A robot joint's driver board must pass its transistors' heat into the drive's aluminium housing, without its copper touching the metal. Design what goes between them.

Datum: the drive's axis; angles count from the cable notch, clockwise as seen from the board's side.

- **Seat:** a flat ring-shaped ledge, 31 mm inside and 42 outside. The board lies 0.5 mm above it.
- **Gap in the ledge:** 14 mm wide at 0°, where the cables' terminals stand through the board. It ends 0.7 mm short of the recess's wall, with 3 mm corners.
- **Board screws:** two M2 on a 35 mm circle, at 135° and 315°.
- **Motor wires:** 1.8 mm thick, on a 36 mm circle at 90°, 180° and 270°, and a thermistor's 1.4 mm pair at 210°. They come up through 3 mm holes in the ledge.
- **Voltage:** up to 54 V.

The board is unscrewed for repair. 32,000 a year.

Grease would carry the heat but not keep the copper off the metal. A filled silicone sheet does both, takes up small unevenness, and comes away clean when the board is removed. At this number it is die-cut from 0.5 mm sheet.

The ring is 41.8 mm outside, so it drops into the 42 mm recess without folding up. Inside it follows the ledge at 31 mm. The opening at 0° is 13 mm wide against the ledge's 14, so the sheet covers the metal edge beside the terminals. At the gap's outer end a rim of the ledge, up to 1 mm wide, stays bare 0.5 mm below the board's edge, so the board's copper must end 1 mm short of that edge there.

The wire holes follow the same idea. They are 2.4 mm, smaller than the 3 mm holes below, and hold the wires off the housing's edges. The M2 screws have 2.4 mm holes too, so one punch size does for all six.

About 520 mm² is left to carry heat. With a filler that gives 3 W/m·K, the pad adds about 0.3 K for each watt.

The model, in build123d:

```python
"""Medium thermal pad. z = 0 is the face on the board, and Z points to the ledge; seen from there the angles run anticlockwise."""

from collections import namedtuple
from dataclasses import dataclass
from build123d import *

Thread = namedtuple("Thread", "pitch core clear head_d head_h key")  # ISO 4762 socket cap screws
METRIC = {2: Thread(0.4, 1.6, 2.4, 3.8, 2, 1.5), 2.5: Thread(0.45, 2.05, 2.9, 4.5, 2.5, 2), 3: Thread(0.5, 2.5, 3.4, 5.5, 3, 2.5),
          4: Thread(0.7, 3.3, 4.5, 7, 4, 3), 5: Thread(0.8, 4.2, 5.5, 8.5, 5, 4), 6: Thread(1, 5, 6.6, 10, 6, 5), 8: Thread(1.25, 6.8, 9, 13, 8, 6)}
Ring = namedtuple("Ring", "bore d width")


@dataclass(frozen=True)
class Drive:
    name: str
    d: float  # housing
    stator: Ring  # over the end windings
    rotor: Ring
    roller: Ring  # crossed roller output bearing
    ball: Ring  # rotor bearings
    ball_seat: float  # depth of the rear one in the housing
    tube: tuple  # cable tube: bore, outside
    gears: float  # length of the two planetary stages
    web: float  # of the shield between motor and gears
    recess: tuple  # room for the board: diameter, depth
    spigot: tuple  # diameter, height
    output: tuple  # flange screws: thread, count, pitch circle
    mount: tuple  # rear screws: thread, count, pitch circle
    dowel: float
    carrier_screw: tuple  # countersunk, through the flange into the carrier: thread, length
    keys: tuple  # round keys between ring gear and housing: length, count
    teeth: tuple  # first stage: module, sun, ring
    ledge_bore: float  # of the ledge that carries and cools the board
    track: float  # outside of the rotor's encoder ring
    board_screws: int
    leads: tuple  # of the windings: pitch circle, wire over its insulation, hole in the housing
    terminals: tuple  # along X: rows of bus terminals on the board, one for each cable that comes or goes

    roller_end = property(lambda s: -NOSE - s.roller.width)
    gear_end = property(lambda s: s.roller_end - s.gears)
    stator_top = property(lambda s: s.gear_end - s.web - AIR)
    floor = property(lambda s: s.stator_top - s.stator.width - AIR)
    back = property(lambda s: s.floor - s.ball_seat - BALL_LIP)
    ledge = property(lambda s: s.back - UNDER_BOARD)
    length = property(lambda s: s.recess[1] - s.back)
    middle = property(lambda s: s.stator_top - s.stator.width / 2)
    groove = property(lambda s: GROOVE_FROM_REAR - s.length)
    front_ball = property(lambda s: s.gear_end - BALL_LIP - s.ball.width)
    rear_ball = property(lambda s: s.back + BALL_LIP)
    board_screw = property(lambda s: s.recess[0] / 2 - 3.5)
    board_seat = property(lambda s: s.ledge - THERMAL_PAD)
    board_top = property(lambda s: s.board_seat - BOARD)
    gear_bore = property(lambda s: s.roller.d - 0.2)
    seal = property(lambda s: Ring(s.roller.bore + s.roller.width - 2, s.roller.bore + s.roller.width + 2, 2.5))


NOSE = 4  # output face to the crossed roller bearing
AIR = 0.5  # between parts that turn past each other
BALL_LIP = 1
UNDER_BOARD, BOARD, THERMAL_PAD = 2, 1.2, 0.5
GROOVE_FROM_REAR = 9.5
THERMISTOR_AT, THERMISTOR_HOLE = 210, 3
TERMINAL_ROOM = 14
MEDIUM = Drive("Medium", 55, Ring(32, 49, 18), Ring(24, 31.4, 14), Ring(40, 51, 5), Ring(12, 18, 4), 4, (6, 8), 9, 1.5, (42, 8.5), (14, 2), (3, 6, 25), (3, 4, 48), 3, (3, 12),
               (8, 3), (0.4, 45, 115), 31, 25, 2, (36, 1.8, 3), (18.2, 14.6))


def circle_of(count, pitch_circle, first=None):
    """Places on a bolt circle; the first lies half a step from +X unless given."""
    first = 180 / count if first is None else first
    return [Vector(pitch_circle / 2, 0).rotate(Axis.Z, first + 360 * k / count) for k in range(count)]


def board_holes(s):
    return circle_of(s.board_screws, 2 * s.board_screw, 135)


def winding_holes(s):
    """Each lead of the motor comes straight back through a hole of its own, into its terminal on the board."""
    return circle_of(4, s.leads[0], 90)[:3]


def thermistor_hole(s):
    return circle_of(1, s.leads[0], THERMISTOR_AT)[0]


def lead_holes(s):
    return [*((p, s.leads[2]) for p in winding_holes(s)), (thermistor_hole(s), THERMISTOR_HOLE)]


def pad_holes(s):
    return [*((p, METRIC[2].clear) for p in board_holes(s)), *((p, d - 0.6) for p, d in lead_holes(s))]


s = MEDIUM

with BuildPart() as part:
    with BuildSketch():
        Circle(s.recess[0] / 2 - 0.1)
        Circle(s.ledge_bore / 2, mode=Mode.SUBTRACT)
        Rectangle(s.d, TERMINAL_ROOM - 1, align=(Align.MIN, Align.CENTER), mode=Mode.SUBTRACT)
        for p, d in pad_holes(s):
            with Locations(p):
                Circle(d / 2, mode=Mode.SUBTRACT)
    extrude(amount=THERMAL_PAD)

result = part.part
```
